In a finger drive, a turning screw has to push a crosshead 12.0 mm along a bore. This part is the nut between them. Positions are distances below the knuckle axis.

- Screw: stainless, M3.5 × 0.6, threaded from 35.2 up to its tip at 20.4 mm.
- Bore: 6 mm, in aluminium, greased.
- Crosshead: its lower face moves from 22.0 mm (finger open) to 10.0 mm (closed). It is only pushed, and must be able to lift off. A hollow in that face, 3.7 mm wide and 2 mm deep, takes the screw's tip.
- Below, a rubber buffer on the screw has its top at 35.7 mm. The part should stop just short of it when the finger is open.
- A fixed 2 mm pin crosses the bore at 23 mm, its axis 3.5 mm from the screw's. It must keep the part from turning throughout the stroke.
- Thrust: 1,000 N with the finger open, about 520 N closed.
- Four in each hand, 1,000 a year.

The guide pin and the buffer settle the length. The pin must touch the part at both ends of a 12.0 mm stroke, so it has to be longer than that. The buffer allows at most 13.7 mm. At 13.54 mm, the pin still lies 0.5 mm inside the lower end when the finger is closed, and 1 mm inside the upper end when it is open.

The pin runs on a flat along the whole length, 2.45 mm from the axis, with 0.05 mm of play. A flat costs one milling cut and leaves 0.7 mm of wall beside the thread.

The M3.5 thread goes right through. Closed, only about 2.8 mm of it is still on the screw, and 520 N shears that with roughly 40 MPa. Open, nearly the whole length engages.

Phosphor bronze runs well on the stainless screw and in the aluminium bore. The outside is 5.95 mm. The ends are plain, so the crosshead can lift off.

CAD program (FreeCAD, mm):

```python
"""Piston, about the screw's axis, with +z toward the knuckle.

The part's z = 0 is the pin that joins the crosshead to its drag link, 3.8 mm above the part's upper end.
COLLAR_TOP, BUFFER_TOP, piston_z and stroke count from the knuckle axis instead.
"""

import math
import FreeCAD as App
import Part
from FreeCAD import Vector

FLEX_RANGE = 90
CRANK_R = 8.5
CRANK_OPEN = -47
DRAG_L = 12
SCREW_Y = 5.5
SCREW_D = 3.5
COLLAR_TOP = -36.7
BUFFER_T = 1
PISTON_BORE = 6
PISTON_PLAY = 0.05
CROSSHEAD_TAIL = 3.8
PISTON_FLAT = 2.45
OVERRUN = 0.15
THUMB_LEAN = 36
THUMB_RANGE = (9, 66)
THUMB_CRANK, THUMB_CRANK_R, THUMB_DRAG_L = -4, 7.5, 13.5  # the crank pin's angle in the drive's frame, its radius and its link


def polar(r, angle):
    return r * math.cos(math.radians(angle)), r * math.sin(math.radians(angle))


def piston_z(crank, finger=True):
    """The height of the drag link's lower pin when the crank pin stands at that angle."""
    radius, link = (CRANK_R, DRAG_L) if finger else (THUMB_CRANK_R, THUMB_DRAG_L)
    y, z = polar(radius, crank)
    return z - math.sqrt(link**2 - (y - SCREW_Y) ** 2)


def spun(points):
    """The face of a turned piece's half section, from (diameter, z) points, ready to revolve about z."""
    corners = [Vector(d / 2, 0, z) for d, z in points]
    return Part.Face(Part.makePolygon(corners + corners[:1]))


def slab(x0, x1, y0, y1, z0, z1):
    return Part.makeBox(x1 - x0, y1 - y0, z1 - z0, Vector(x0, y0, z0))


BUFFER_TOP = COLLAR_TOP + BUFFER_T


def stroke(finger):
    """The two heights between which the drag link's lower pin runs, in a finger or in the thumb."""
    cranks = (CRANK_OPEN, CRANK_OPEN + FLEX_RANGE) if finger else (THUMB_CRANK + THUMB_LEAN - lean for lean in THUMB_RANGE[::-1])
    return [piston_z(crank, finger) for crank in cranks]


def piston_tail(finger):
    return round(stroke(finger)[0] - OVERRUN - BUFFER_TOP, 2)


PISTON_D = PISTON_BORE - PISTON_PLAY

tail, top = -piston_tail(True), -CROSSHEAD_TAIL
profile = spun([(SCREW_D, tail), (PISTON_D - 0.4, tail), (PISTON_D, tail + 0.2), (PISTON_D, top), (SCREW_D, top)])
piston = profile.revolve(Vector(0, 0, 0), Vector(0, 0, 1), 360)
piston = piston.cut(slab(-3, 3, PISTON_FLAT, 3, tail, top))

result = piston
Part.show(result)
```
